- Hand-turned screw of a small cord adjuster; the robot has eight, six of them on legs that may stand in shallow water.
- Drives an acetal wheel with right-hand helical teeth: module 0.8, 14 teeth, 13.7 mm across the tips, 8.8 mm between centres. The wheel's teeth are thickened, so this part must provide all the backlash.
- Tooth load: up to 56 N.
- Runs in a plastic housing 17.4 mm wide, in 7.1 mm bores that start 4.7 mm to each side of the wheel's centre. It goes in from one side and must not stand out.
- A fixed 2 mm pin crosses the bore, 3.55 mm from the worm's axis and 6.7 mm from the wheel's centre, to take the end thrust.
- Turned by a hex key from one face.
- Sixteen a year.

The worm must pass through its own bearing bore, so nothing on it exceeds 7 mm. The thread has that diameter too, with a 5.4 mm pitch diameter and one start, for a 14:1 ratio.

Between thread and journals the shaft drops to 3.3 mm. It has to: with the journals carried up to the thread, the wheel's tips would strike them. At 4.7 mm from the centre the tips have drawn back to 3.8 mm from the worm's axis, and the 3.5 mm journal radius clears them. The neck also lets the threading tool run out.

A groove 2.15 mm wide and 5 mm in diameter takes the 2 mm thrust pin. The 0.25 mm of backlash comes off the thread, where steel can spare it.

Stainless 303 resists the wet and cuts freely. Each worm is turned and threaded on the bar, parted off and faced. A 2.5 mm hex socket is then broached 2.2 mm deep, over a drilled pilot that takes the chips.

CAD program (build123d, mm):

```python
"""Worm. One start, right hand. A hex key turns it, and a pin in its groove takes the thrust."""

from math import pi, radians, tan
from build123d import *

LEAD_IN = 0.3
GAP = 0.3
FORK_IN = 9
CORE = FORK_IN - GAP            # half the worm's length, and half the housing's width
CHANNEL = 4.7                   # from the wheel's centre to where journals and bores start
MODULE = 0.8
BACKLASH = 0.25
PRESSURE = 20
WORM_D = 7
WORM_THREAD = 5
WORM_NECK = 3.3
WORM_PITCH_D, WORM_ROOT, WORM_LEAD = WORM_D - 2 * MODULE, WORM_D - 4.5 * MODULE, pi * MODULE
WORM_GROOVE_D, WORM_GROOVE_W, WORM_GROOVE_T = 5, 2.15, -6.7
WORM_KEY, WORM_KEY_DEPTH, WORM_PILOT, WORM_SPOT = 2.5, 2.2, 2.8, 1.5
UP = (Align.CENTER, Align.CENTER, Align.MIN)
DOWN = (Align.CENTER, Align.CENTER, Align.MAX)


def turned(*profile):
    """Revolves (radius, z) corners about z."""
    with BuildSketch(Plane.XZ) as section:
        Polygon(*profile, align=None)
    revolve(section.sketch, Axis.Z)


r, root, core, neck = WORM_D / 2, WORM_ROOT / 2, WORM_NECK / 2, CHANNEL
g0, g1 = WORM_GROOVE_T - WORM_GROOVE_W / 2, WORM_GROOVE_T + WORM_GROOVE_W / 2

def half_gap(radius):
    return WORM_LEAD / 4 + BACKLASH / 2 + (radius - WORM_PITCH_D / 2) * tan(radians(PRESSURE))

with BuildPart() as worm:
    turned((0, -CORE), (r - LEAD_IN, -CORE), (r, LEAD_IN - CORE), (r, g0), (WORM_GROOVE_D / 2, g0), (WORM_GROOVE_D / 2, g1), (r, g1), (r, -neck),
           (core, -neck), (core, -WORM_THREAD / 2), (r, -WORM_THREAD / 2), (r, WORM_THREAD / 2), (core, WORM_THREAD / 2),
           (core, neck), (r, neck), (r, CORE - LEAD_IN), (r - LEAD_IN, CORE), (0, CORE))
    with BuildPart(mode=Mode.PRIVATE) as gap:
        with BuildSketch(Plane.XZ):
            Polygon((root, -half_gap(root)), (r + 0.2, -half_gap(r + 0.2)), (r + 0.2, half_gap(r + 0.2)), (root, half_gap(root)), align=None)
        with BuildLine():
            Helix(WORM_LEAD, WORM_LEAD, root)
        sweep(is_frenet=True)
    with BuildPart(mode=Mode.PRIVATE) as thread:
        Cylinder(r, WORM_THREAD)
        for k in range(-2, 2):
            with Locations((0, 0, k * WORM_LEAD)):
                add(gap.part, mode=Mode.SUBTRACT)
    Cylinder(r + 1, WORM_THREAD, mode=Mode.SUBTRACT)
    add(thread.part)
    with BuildSketch(Plane.XY.offset(CORE)):
        RegularPolygon(WORM_KEY / 2, 6, major_radius=False)
    extrude(amount=-WORM_KEY_DEPTH, mode=Mode.SUBTRACT)
    with Locations((0, 0, CORE)):                           # the broach's pilot and chip room
        Cylinder(WORM_KEY / 2 + 0.025, WORM_PILOT, align=DOWN, mode=Mode.SUBTRACT)
    with Locations((0, 0, -CORE)):
        Cone(WORM_SPOT, 0, WORM_SPOT, align=UP, mode=Mode.SUBTRACT)

result = worm.part
```
